Site cables enter this hose-proof servo motor box from above, by one 3/4 NPT and one 1/2 NPT conduit fitting; 1,000 are needed a year. With the front joint face and the axis as datum, the end bell offers a 111.7 mm square outline with 18 mm corner notches, a 98 mm register, M5 threads at (±49.3, ±30.5) and a 3 mm dowel at (20, -51), and a sponge pad needs a flat stop 1 mm behind the joint. Inside go two sockets, 34 x 30 x 18 mm high, centred at (±19, 3) with M3 screws 19 mm above and below centre, an M4 earth screw at (15, -35), and two grommets for 9.5 mm holes in a 6 mm wall at radius 35.5 mm, 225 and 315 degrees; a flat cover closes the rear on a 1.5 mm gasket of 90 to 96.4 mm diameter, with M4 screws on a 103 mm circle at 45 degrees.

The box is a deep cup with thick and thin places, so it is gravity die cast in A356, then turned, drilled and tapped. The outside widens rearward by 1 degree and the room has 2 degrees of draft.

The larger port sets the length. Its thread is 26.35 mm across and centred at 22 mm, which clears the floor by 1.8 mm and leaves over 5 mm to the rear face of the 41 mm box. The room is round, 90 mm, but its roof is flattened about 40 mm above the axis. That leaves some 17 mm of wall for the pipe threads, where a round roof would leave less near the middle. The ports stand at x = -20 and 23, with 19 mm of metal between them.

The floor is 6 mm thick to suit the grommets. The gasket seat is sunk 1.2 mm, so a cover screwed down metal to metal squeezes the gasket by 20% and no more. All joint screws lie outside the seals.

The model, in FreeCAD:

```python
"""Terminal box."""

import math
import FreeCAD as App
import Part
from FreeCAD import Vector

BODY, NOTCH, NOTCH_R, EDGE_R = 115, 18, 5, 1.5
BELL_L = 63
BOX_L = 41
BELL_DRAFT, BOX_DRAFT = 1.5, 1
PORT_Z = 22
PORTS = ((-20, 26.35), (23, 21))  # x and major diameter: 3/4-14 for power, 1/2-14 for feedback
REGISTER_D = 98
SPIGOT_L = 9
SPIGOT_PLAY = 0.08
LEAD_IN = 0.5
GLAND_DEPTH = 1.5
GLAND_W = 2.8
GLAND_AT = 3
DOWEL_XY = (20, -51)
DOWEL_L = 10
DOWEL_SLIP = 3.3
LOBE = (30.5, 49.3)
LOBE_BORE = 9
BOX_SINK = 11
COVER_CIRCLE = 103
GASKET_SEAT_D = 97
GASKET_SINK = 1.2
PITCH = {3: 0.5, 4: 0.7, 5: 0.8, 6: 1}
CLEARANCE = {3: 3.4, 4: 4.5, 5: 5.5}
TAP_DEPTH = {3: 8, 4: 10, 5: 15}
DRILL_POINT = 140
CORE_DRAFT, CAST_R = 2, 1.5
WEB_T = 6
FLOOR_Z, BOX_ROOM_D, BOX_ROOF = 1, 90, 40
POWER_WAY = 225
SIGNAL_WAY = 315
BOX_WAY_R = 35.5
GROMMET_HOLE = 9.5
SOCKET_X = 19
SOCKET_Y = 3
SOCKET_SCREWS = 38
EARTH_XY = (15, -35)


def slope(degrees):
    return math.tan(math.radians(degrees))


def polar(radius, degrees):
    return radius * math.cos(math.radians(degrees)), radius * math.sin(math.radians(degrees))


def spun(point, degrees):
    """The point turned about the motor's axis."""
    c, s = polar(1, degrees)
    return (point[0] * c - point[1] * s, point[0] * s + point[1] * c, *point[2:])


CORNERS = ((1, 1), (-1, 1), (-1, -1), (1, -1))
BOX_SCREWS = [(i * LOBE[1], j * LOBE[0]) for i, j in CORNERS]
COVER_SCREWS = [polar(COVER_CIRCLE / 2, 45 + 90 * k) for k in range(4)]
BOX_WAYS = [polar(BOX_WAY_R, a) for a in (POWER_WAY, SIGNAL_WAY)]
TERMINAL_SCREWS = [(i * SOCKET_X, SOCKET_Y + j * SOCKET_SCREWS / 2) for i in (-1, 1) for j in (-1, 1)]


def outline(points):
    """A closed wire through points (x, y) or (x, y, corner radius)."""
    corners = [Vector(p[0], p[1], 0) for p in points]
    count = len(points)
    bends = []  # start, middle and end of each corner
    for k, corner in enumerate(corners):
        if len(points[k]) < 3:
            bends.append((corner, None, corner))
            continue
        radius = points[k][2]
        back = (corners[k - 1] - corner).normalize()
        ahead = (corners[(k + 1) % count] - corner).normalize()
        half = back.getAngle(ahead) / 2
        reach = radius / math.tan(half)
        inward = (back + ahead).normalize()
        middle = corner + inward * (radius / math.sin(half) - radius)
        bends.append((corner + back * reach, middle, corner + ahead * reach))
    edges = []
    for k, (start, middle, end) in enumerate(bends):
        if middle is not None:
            edges.append(Part.Arc(start, middle, end).toShape())
        edges.append(Part.LineSegment(end, bends[(k + 1) % count][0]).toShape())
    return Part.Wire(edges)


def turned(points):
    """A solid of revolution about Z from a half section through points (radius, z)."""
    half_section = Part.Face(outline(points).rotated(Vector(0, 0, 0), Vector(1, 0, 0), 90))
    return half_section.revolve(Vector(0, 0, 0), Vector(0, 0, 1), 360)


def drill_depth(size, depth):
    """How deep the tap drill goes under a thread of this depth."""
    return depth + 3 * PITCH[size]


def blind_hole(d, depth, size=None):
    """A drilled hole from z = 0 downward; with size, it is tapped to this depth."""
    wall = [(size / 2, 0), (size / 2, -depth), (d / 2, -depth)] if size else [(d / 2, 0)]
    end = drill_depth(size, depth) if size else depth
    return turned([(0, 0), *wall, (d / 2, -end), (0, -end - d / 2 / slope(DRILL_POINT / 2))])


def tapped_hole(size, depth=None):
    return blind_hole(size - PITCH[size], depth or TAP_DEPTH[size], size)


def round_hole(d, depth, x, y, z):
    """A plain hole from z downward."""
    return Part.makeCylinder(d / 2, depth, Vector(x, y, z - depth))


def body_points(inset=0):
    """The body's notched square, anticlockwise."""
    flat, ledge = BODY / 2 - inset, BODY / 2 - NOTCH - inset
    side = [(flat, -ledge, EDGE_R), (flat, ledge, EDGE_R), (ledge, ledge, NOTCH_R)]
    return [spun(p, 90 * k) for k in range(4) for p in side]


def bell_inset(z):
    return z * slope(BELL_DRAFT)


def box_inset(z):
    return bell_inset(BELL_L) - z * slope(BOX_DRAFT)


def spigot_points(register, face, way):
    """From the joint face to the tip of a spigot with its O-ring groove; way is 1 to the rear, -1 to the front."""
    r, root = (register - SPIGOT_PLAY) / 2, register / 2 - GLAND_DEPTH
    steps = [(r, 0), (r, GLAND_AT), (root, GLAND_AT), (root, GLAND_AT + GLAND_W), (r, GLAND_AT + GLAND_W), (r, SPIGOT_L - LEAD_IN), (r - LEAD_IN, SPIGOT_L)]
    return [(radius, face + way * z) for radius, z in steps]


def box_room(z):
    """The terminal room's outline at z: round, with a flat roof that gives the pipe threads their length."""
    inset = (BOX_L - z) * slope(CORE_DRAFT)
    r, roof = BOX_ROOM_D / 2 - inset, BOX_ROOF - inset
    x = math.sqrt(r ** 2 - roof ** 2)
    left, right = Vector(-x, roof, z), Vector(x, roof, z)
    return Part.Wire([
        Part.Arc(left, Vector(0, -r, z), right).toShape(),
        Part.LineSegment(right, left).toShape(),
    ])


def box_hollows():
    """The terminal room, and the recess inside the spigot."""
    lean, mouth = slope(CORE_DRAFT), -SPIGOT_L
    floor = FLOOR_Z + WEB_T
    room = Part.makeLoft([box_room(floor), box_room(BOX_L)], True, True)
    room = room.makeFillet(CAST_R, [e for e in room.Edges if e.CenterOfMass.z < floor + 0.01])
    recess = turned([(0, mouth), (BOX_ROOM_D / 2, mouth), (BOX_ROOM_D / 2 - (SPIGOT_L + FLOOR_Z) * lean, FLOOR_Z, CAST_R), (0, FLOOR_Z)])
    return [room, recess]


def port_end(x, d):
    """The height at which a port has run out wholly into the terminal room."""
    return math.sqrt((BOX_ROOM_D / 2 - 2) ** 2 - (abs(x) + d / 2) ** 2)


box = Part.makeLoft([outline(body_points(box_inset(z))).translated(Vector(0, 0, z)) for z in (0, BOX_L)], True, True)
spigot = turned([(0, 0), *spigot_points(REGISTER_D, 0, -1), (0, -SPIGOT_L)])
box = box.fuse(spigot).removeSplitter()
for hollow in box_hollows():
    box = box.cut(hollow)
for x, d in PORTS:
    end = port_end(x, d)
    box = box.cut(Part.makeCylinder(d / 2, BODY / 2 - end, Vector(x, end, PORT_Z), Vector(0, 1, 0)))

# Gasket seat, screw holes, dowel hole and lead passages
box = box.cut(round_hole(GASKET_SEAT_D, GASKET_SINK, 0, 0, BOX_L))
for x, y in BOX_SCREWS:
    box = box.cut(round_hole(LOBE_BORE, BOX_SINK, x, y, BOX_L))
    box = box.cut(round_hole(CLEARANCE[5], BOX_L, x, y, BOX_L))
for x, y in COVER_SCREWS:
    box = box.cut(tapped_hole(4).translated(Vector(x, y, BOX_L)))
dowel_hole = blind_hole(DOWEL_SLIP, DOWEL_L / 2 + 1).rotated(Vector(0, 0, 0), Vector(1, 0, 0), 180)
box = box.cut(dowel_hole.translated(Vector(*DOWEL_XY, 0)))
for d, places in ((GROMMET_HOLE, BOX_WAYS), (3, TERMINAL_SCREWS), (4, [EARTH_XY])):
    for x, y in places:
        box = box.cut(round_hole(d, WEB_T + 1, x, y, FLOOR_Z + WEB_T))

result = box.removeSplitter()
Part.show(result)
```
